The two leads of a robot's third motor leave the elbow housing through a 36 mm opening in a round boss, Ø60, on its side. This part closes the opening and holds a split M25 × 1.5 cable gland, 30 mm across its flats, in the middle. Three M4 threads lie in the boss on a 48 mm circle, the first at 45°. A flat gasket goes beneath, and the joint has to keep out dust and spray to IP54. There is no load beyond a tug on the leads. The yearly need is 400.

With hardly any load, the gland's thread decides the thickness: 5 mm of steel gives M25 × 1.5 a little over three turns, enough to hold a plastic gland against a tug. Thin sheet would need a nut behind, inside the housing.

The disc has the boss's own Ø60, so nothing stands out to catch. Three 4.5 mm holes on the 48 mm circle leave about 3 mm between the screw heads and the corners of the gland's hexagon, and the stiff plate presses the gasket evenly between them.

It is laser cut from S235 with its holes, tapped for the gland and powder coated. Turning it from bar would gain nothing, as no surface but the thread has to be exact.

The model, in CadQuery:

```python
"""Port cover."""

import cadquery as cq

CLEAR = {3: 3.4, 4: 4.5, 5: 5.5, 6: 6.6, 8: 9, 10: 11, 12: 13.5}
PORT_D = 60
PORT_CIRCLE = 48
PORT_T = 5
PORT_GLAND = 25


result = (
    cq.Workplane("XY")
    .circle(PORT_D / 2)
    .circle(PORT_GLAND / 2)
    .extrude(PORT_T)
    .faces(">Z")
    .workplane(origin=(0, 0, PORT_T))
    .polarArray(PORT_CIRCLE / 2, 45, 360, 3)
    .hole(CLEAR[4])
)
```
